Please close the end of a drone's right wing and carry two small things there: a navigation lamp and an antenna.

x runs outboard from the wing's end, y aft from the spar, z up from the chord. The wing ends in a section from y = -22 to 160, 14.9 above the chord and 8.8 below. Its leads come out of a 40 × 9 slot at y = 48. At x = 37 a clear lens takes over, with a section from y = 4 to 148, 10.2 above and 6.2 below its own chord, which lies 3.1 lower.

The lamp, a 5 mm LED with legs 3 wide, stands on that outer face at y = 62, z = -2, inside the lens. The whip antenna is 4.1 across and hangs straight down at x = 11, y = 30.

Nothing here has to come apart again. Sun, rain, 35 m/s. One per aircraft, 150 a year.

Between two given sections the outside is a smooth blend, 37 mm long, that sweeps the leading edge back and lets the chord droop. It carries almost no load, so weight and weather decide: a hollow shell in ASA, which stands sunlight, printed because 150 a year would not pay for a mould.

The walls are about 2 mm above and below, but the upper one thickens aft, up to 4.7 mm where the hollow ends. The last 28 mm toward the trailing edge stay solid. The section is still 8 to 9 mm thick where they begin, so the hollow could go on about halfway between 2 mm walls, but that would save less than 2 g. The inboard end is open, so the leads reach lamp and antenna.

The outboard end is closed by a 2.4 mm wall, which gives the lens a full face to bond to and the lamp a seat. A 4 mm hole passes the lamp's legs. A 4.2 mm hole in the underside takes the antenna.

The piece is printed standing on that closed end. The wall lies on the bed, and the hollow opens upward without supports. Outside, the leading edge leans out by up to 54° from upright in the first 10 mm, past the usual 45°, so it needs a support there.

CAD program (CadQuery, mm):

```python
"""Wing tip right, drawn as the left one and mirrored at the end. The origin lies on the spar in the aircraft's middle, with x toward the left wing:
the brief's x is x - 2215 in the figures below, and -x - 2215 in the result."""

import math
import cadquery as cq

half_span = 2283
tip_foil = (-22, 160, 14.5, 8.5)
trailing = 1.3
outer_end = 2215
tip_rows = [(outer_end, *tip_foil, 0), (2235, -14, 156, 12.6, 7.4, 1), (2255, 8, 146, 9.2, 5.6, 3.5), (2270, 40, 134, 6, 4, 6), (half_span, 84, 118, 2.2, 1.8, 8.5)]  # x, section, droop
lens_x, lamp_at, whip_at = 2252, (62, -2), (2226, 30)


def blend(rows, at):
    """The row at a station, on smooth curves through the given rows that never overshoot them."""
    k = min(max(sum(row[0] <= at for row in rows) - 1, 0), len(rows) - 2)
    rates = [[(v - u) / (b[0] - a[0]) for u, v in zip(a, b)] for a, b in zip(rows, rows[1:])]
    slopes = [rates[0], *([2 * p * q / (p + q) if p * q > 0 else 0 for p, q in zip(a, b)] for a, b in zip(rates, rates[1:])), rates[-1]]
    step = rows[k + 1][0] - rows[k][0]
    t = (at - rows[k][0]) / step
    return [(1 + 2 * t) * (1 - t) ** 2 * a + t * (1 - t) ** 2 * step * p + t * t * (3 - 2 * t) * b + t * t * (t - 1) * step * q
            for a, b, p, q in zip(rows[k], rows[k + 1], slopes[k], slopes[k + 1])]


def spread(start, end, count):
    return [start + (end - start) * k / (count - 1) for k in range(count)]


def curve(points):
    return cq.Edge.makeSpline(points, parameters=list(range(len(points))))


def foil_height(foil, u, side):
    """Height of the upper (1) or lower (-1) surface at the share u of the chord; the lower one is fuller in front."""
    v = u if side > 0 else 1.5 * u / (1 + 0.5 * u)
    shape = 2.969 * math.sqrt(v) - 1.26 * v - 3.516 * v ** 2 + 2.843 * v ** 3 - 1.036 * v ** 4
    return side * (foil[2 if side > 0 else 3] * shape + trailing * u)


def foil_line(x, foil, side, droop):
    """One surface of a wing section at x, from the leading edge to the trailing edge."""
    shares = [1 - math.cos(a) for a in spread(0, math.pi / 2, 17)]
    return [cq.Vector(x, foil[0] + (foil[1] - foil[0]) * u, foil_height(foil, u, side) - droop) for u in shares]


def foil_wire(x, foil, droop):
    upper = foil_line(x, foil, 1, droop)
    lower = foil_line(x, foil, -1, droop)[::-1]
    return cq.Wire.assembleEdges([curve(upper), cq.Edge.makeLine(upper[-1], lower[0]), curve(lower)])


def tip_body(x0, x1, wall=0.0):
    """The tip between two stations, or with a wall the room inside it."""
    wires = []
    for x in spread(x0, x1, 6):
        front, back, up, down, droop = blend(tip_rows, x)[1:]
        wires.append(foil_wire(x, (front + 2.5 * wall, back - 14 * wall, up - wall, down - wall), droop))
    return cq.Workplane(obj=cq.Solid.makeLoft(wires))


def make_wing_tip_left():
    lamp_hole = cq.Workplane("YZ", origin=(lens_x - 4, *lamp_at)).circle(4 / 2).extrude(5)
    whip_hole = cq.Workplane("XY", origin=(*whip_at, 0)).circle(4.2 / 2).extrude(-15)
    return (
        tip_body(outer_end + 0.1, lens_x)
        .cut(tip_body(outer_end - 1, lens_x - 2.4, 2))
        .cut(lamp_hole)
        .cut(whip_hole)
    )


result = make_wing_tip_left().mirror("YZ")
```
